Job: stiffen the corner where a cross member of a small tracked vehicle meets the track beam.

Take the inner top edge of the beam as datum.
- That edge is a bend of 14 mm outer radius, and the datum is the corner where top and side would meet. The beam's flat top starts 14 mm outward from it.
- The cross member, a box 60 mm wide, ends in a flat plate whose outer face rises 41 mm from the datum.
- Two gussets share each corner, one in line with each side wall of the box.
- The rubber belt passes over the end plate and the gussets, with its inner face 59 mm above the beam's top. Its guide horns hang to 41 mm above the beam's top, between 45 and 59 mm outward, and the belt sags.
- Load when the vehicle turns on the spot: 2.3 kN per gusset, in either direction.
- Wet silt falls on it all day.
- 480 a year.

This is a flat triangle in 6 mm S355, laser-cut and welded along two edges. It stands 38 mm high against the end plate, which leaves 3 mm at the top for the weld to end on, and runs 70 mm out along the beam. The first 14 mm of that foot span the beam's bend, so 56 mm of it are welded.

The sloping edge falls from 38 to 6 mm. Where the belt's first horn passes, 45 mm out, the gusset is only about 18 mm high, so there are 22 mm for the horn to sag. A full rectangle would leave 3 mm. The belt as a whole can sag 18 mm: its inner face then lands on the end plate, 3 mm before it would reach the gusset's top.

The load is small for the section: 2,300 / (38 x 6) = 10 MPa at the upright edge. The blunt ends, 6 mm each, give the welder an edge that doesn't burn away. Set with its outer face flush with the box's side, each gusset carries on the line of that wall and doesn't push on the middle of the end plate.

The model, in CadQuery:

```python
"""Cross gusset. Ties the top of a cross member to the top of the beam."""

import cadquery as cq

WALL = 6
BEAM_TOP = 194
CROSS_WALL = 3
FLOOR_Z = 235

high = FLOOR_Z - CROSS_WALL - BEAM_TOP
result = (
    cq.Workplane("XZ")
    .polyline([(0, 0), (70, 0), (70, WALL), (WALL, high), (0, high)])
    .close()
    .extrude(WALL / 2, both=True)
)
```
